This worm takes a small motor's torque to a 36-tooth wheel at 36:1, and must help hold the load with the power off. All distances run forward from the motor's front face.

- Motor shaft: 2 mm, ends at 9.5 mm; the nose ends at 1.6 mm.
- Fixed hardened pin on the same axis: 2.5 mm, from 17.0 mm forward to its holder's face at 23.0 mm. It's the front bearing.
- A loose 2.5 mm steel ball sits on the pin's rear end and must take the thrust.
- Wheel: normal module 0.5, 20°, right hand, pitch radius 9.03 mm. Its axis crosses at 19.3 mm, 12.03 mm above.

Loaded speed is 11,300 rpm. A stall gives 3.7 mN m and 9 N of forward thrust, none of which may reach the motor. It runs in grease. A worn motor must come off its worm. Ten a year.

36:1 on 36 teeth means a single start. The centre distance leaves a 6 mm pitch diameter, so the lead angle is asin(0.5/6) = 4.8°. That's below the friction angle of about 6° at a friction of 0.1, so the wheel can hardly drive the worm back.

Brass turns cleanly and runs well on the greased, hardened pin. The thread and both bores are cut in one holding, so the thread runs true on its bearing.

The front bore is 2.53 mm and 7 mm deep. The ball rests on its step and passes the thrust to the pin. About 5 mm of pin lies inside the worm, right under the mesh, and 1.1 mm of brass remains below the thread's root.

At the rear, a 2.03 mm bore slips over 4 mm of the motor shaft. A 7 mm boss there gives an M2 set screw about 2.5 mm of thread. Between boss and thread the worm is necked to 4.5 mm.

CAD program (build123d, mm):

```python
"""Worm. Its axis is z, pointing forward; z = 0 is its rear face, 5.5 mm forward of the motor's front face."""

import math
from build123d import *

UP = Align.CENTER, Align.CENTER, Align.MIN
DOWN = Align.CENTER, Align.CENTER, Align.MAX
MODULE = 0.5
PRESSURE_ANGLE = 20
SHAFT_D = 2
RUNNING_PLAY = 0.03
RUNNING_BORE = SHAFT_D + RUNNING_PLAY  # on the motor shaft
LEAD_IN = 0.3
WORM_PITCH_D = 6
WORM_ANGLE = math.degrees(math.asin(MODULE / WORM_PITCH_D))  # under 5 degrees: with the motor's drag, it holds the load with the power off
WORM_LEAD = math.pi * MODULE / math.cos(math.radians(WORM_ANGLE))
WORM_D = WORM_PITCH_D + 2 * MODULE
WORM_ROOT_D = WORM_PITCH_D - 2.5 * MODULE
WORM_BACKLASH = 0.02
WORM_GROOVE = WORM_LEAD / 2 + WORM_BACKLASH - 2.5 * MODULE * math.tan(math.radians(PRESSURE_ANGLE))  # width at the root
WORM_L, WORM_THREAD_L, WORM_BOSS_L, WORM_NECK_D = 16.5, 7, 4.5, 4.5
WORM_SCREW_D = 2
WORM_SCREW_AT = 2.2
WORM_PIN_D = 2.5
WORM_BORE, WORM_BORE_L = WORM_PIN_D + RUNNING_PLAY, 7

flank = math.tan(math.radians(PRESSURE_ANGLE))
root, over, start = WORM_ROOT_D / 2, WORM_D / 2 + 0.1, WORM_L - WORM_THREAD_L - WORM_LEAD
gape = WORM_GROOVE / 2 + (over - root) * flank
with BuildSketch(Plane.XZ) as section:
    Polygon((root, start - WORM_GROOVE / 2), (over, start - gape), (over, start + gape), (root, start + WORM_GROOVE / 2), align=None)
with BuildLine() as turn:
    Helix(WORM_LEAD, WORM_LEAD, WORM_PITCH_D / 2, center=(0, 0, start))
groove = sweep(section.sketch, turn.line, is_frenet=True)
with BuildPart() as worm:
    with Locations((0, 0, WORM_L)):
        Cylinder(WORM_D / 2, WORM_THREAD_L, rotation=(0, 0, 90), align=DOWN)
    for k in range(math.ceil(WORM_THREAD_L / WORM_LEAD) + 2):
        add(Pos(0, 0, k * WORM_LEAD) * groove, mode=Mode.SUBTRACT)
    Cylinder(WORM_NECK_D / 2, WORM_L - WORM_THREAD_L, align=UP)
    Cylinder(WORM_D / 2, WORM_BOSS_L, align=UP)
    Cylinder(RUNNING_BORE / 2, WORM_L, align=UP, mode=Mode.SUBTRACT)
    Cone(RUNNING_BORE / 2 + LEAD_IN, RUNNING_BORE / 2, LEAD_IN, align=UP, mode=Mode.SUBTRACT)
    with Locations((0, 0, WORM_L)):
        Cylinder(WORM_BORE / 2, WORM_BORE_L, align=DOWN, mode=Mode.SUBTRACT)
        Cone(WORM_BORE / 2, WORM_BORE / 2 + LEAD_IN, LEAD_IN, align=DOWN, mode=Mode.SUBTRACT)
    with Locations(Plane((0, 0, WORM_SCREW_AT), z_dir=(1, 0, 0))):
        Cylinder(WORM_SCREW_D / 2, WORM_D, align=UP, mode=Mode.SUBTRACT)  # M2

result = worm.part
```
